Needed: 400,000 propellers a year, two for each indoor flying toy. They turn anticlockwise seen from above. Heights are from the top face of the motor's cap, radii from the shaft.

- Push onto a plain 0.8 mm steel shaft that ends at height 4.3, with no glue or screw.
- Lift about 15 g at 36,500 rpm on 0.6 mN·m. Torque peaks at 2 mN·m.
- Stay inside radius 20.3, where a fixed post stands. The next shaft is 43 mm away and carries an equal propeller.
- Stay between heights 0.2 and 10.
- Be told from the clockwise type by eye; the cap carries two raised pips.
- Survive being caught by a hand, and falls from 1.2 m.
- Our presses do not fill blades less than 0.8 mm thick.

A blade that hits fingers and floors should bend and come back, so I mould it in polypropylene. It is 37 mm across, which leaves 1.8 mm to the post and 6 mm to the next propeller's tips.

There are two blades with a widest chord of 6.5 mm, seen from above. The pitch falls from 23.5° near the hub to 11° at the tip, because the tip moves faster. Camber is about 5 %. The outer blade has a rounded nose. At 0.8 mm measured upright it would be only 0.76 to 0.79 mm at its thickest measured square to its face, up to 0.04 mm less than the presses fill. So the upright thickness is 0.88 mm from radius 4 outward, which gives 0.82 to 0.87 mm square to the face. The blade tapers to about 0.2 mm at the trailing edge, where the filling is to be tested.

At 36,500 rpm a blade of about 0.066 g, centred 10.6 mm out, pulls with 0.066 g x 10.6 mm x (3,820/s)² ≈ 10 N. That pull alone is about 3.8 MPa at the root, little for this plastic.

The hub is 3.8 mm across with a 0.7 mm bore, so the shaft is gripped by 0.1 mm. The bore is 3.4 mm deep, and the shaft bottoms in it with the hub 0.9 mm above the cap. The grip needs a pull test. Two pips on each blade match the cap.

CAD program (build123d, mm):

```python
"""Propeller CCW. z = 0 is the hub's lower face, 0.9 above the motor's cap. CAN_Z and PROP_Z count from the floor under the toy."""

import functools
import math
from build123d import *

UP = (Align.CENTER, Align.CENTER, Align.MIN)
CAN_L = 15
CAN_Z = 7
SHAFT_L = 5.3
PROP_D, PROP_Z = 37, 23.9
HUB_D, HUB_H, BLADE_Z = 3.8, 5.2, 2.9
PROP_BORE = 0.7                                # press fit on the 0.8 mm motor shaft, which bottoms in it
# Radius, leading edge, trailing edge, blade angle, upright thickness. 0.88 upright keeps the thickest part over 0.8 square to the face
BLADE_ROWS = [(0.8, 1.3, -1.3, 25, 1), (4, 1.9, -2.3, 23.5, 0.88), (7, 2.45, -3.25, 21, 0.88), (10, 2.75, -3.75, 18, 0.88),
              (13, 2.75, -3.7, 15, 0.88), (16, 2.45, -3.2, 13, 0.88), (18.7, 1.9, -2.45, 11, 0.88)]
FOIL = [(0, 0.3), (0.04, 0.76), (0.13, 0.98), (0.3, 1), (0.55, 1), (0.78, 0.93), (0.9, 0.68), (1, 0.29)]
BLADE_BOW, TIP_ROUND = 0.035, 1.4              # camber of about 5 % of the chord
PIPS, PIP_D, PIP_H, PIP_PITCH = {-1: 1, 1: 2}, 0.9, 0.2, 1.4
BLADE_PIP_R = 5.5


def slope(height, angle=1):
    return height * math.tan(math.radians(angle))


def pip_row(hand):
    return GridLocations(0, PIP_PITCH, 1, PIPS[hand])


def mean_face(y, angle):
    """Height of the blade's cambered mean face, y ahead of its middle line."""
    return BLADE_Z + slope(y, angle) - BLADE_BOW * y * y


def blade_sections(hand):
    """The aerofoils, with a rounded nose and a fine trailing edge. hand: +1 turns anticlockwise."""
    sections = []
    for r, lead, trail, angle, thick in BLADE_ROWS:
        stations = [(lead + (trail - lead) * along, thick * part / 2) for along, part in FOIL]
        with BuildSketch(Plane.YZ.offset(r)) as cut:
            with BuildLine():
                a, b = [Spline(*[(hand * y, mean_face(y, angle) + way * half) for y, half in stations]) for way in (1, -1)]
                Line(a @ 0, b @ 0)
                Line(a @ 1, b @ 1)
            make_face()
        sections.append(cut.sketch.face())
    return sections


def propeller(hand):
    _, lead, trail, _, _ = BLADE_ROWS[-1]
    with BuildPart() as blade:
        loft(blade_sections(hand))
        with BuildSketch():
            # the tip's rounded corners
            Polygon((0, 7 * hand), (0, -9 * hand), (PROP_D / 2, hand * (trail + 0.1)), (PROP_D / 2, hand * (lead - 0.1)), align=None)
            fillet(vertices().group_by(Axis.X)[-1], TIP_ROUND)
        extrude(amount=HUB_H, mode=Mode.INTERSECT)
        with Locations(Location((BLADE_PIP_R, 0, BLADE_Z), 90)), pip_row(hand):
            Cylinder(PIP_D / 2, BLADE_ROWS[1][4] / 2 + 2 * PIP_H, align=UP)
    with BuildPart() as prop:
        with BuildSketch(Plane.XZ):
            Polygon((0, 0), (HUB_D / 2 - 0.1, 0), (HUB_D / 2, BLADE_Z), (HUB_D / 2 - 0.04, HUB_H), (0, HUB_H), align=None)
            fillet(vertices().sort_by_distance((HUB_D / 2, HUB_H))[0], 1.1)
        revolve()
        with PolarLocations(0, 2):
            add(blade.part)
        Cylinder(PROP_BORE / 2, CAN_Z + CAN_L + SHAFT_L - PROP_Z, align=UP, mode=Mode.SUBTRACT)
        Cone(PROP_BORE / 2 + 0.3, PROP_BORE / 2, 0.4, align=UP, mode=Mode.SUBTRACT)
    return prop.part


@functools.cache
def make_propeller_ccw():
    return propeller(1)


result = make_propeller_ccw()
```
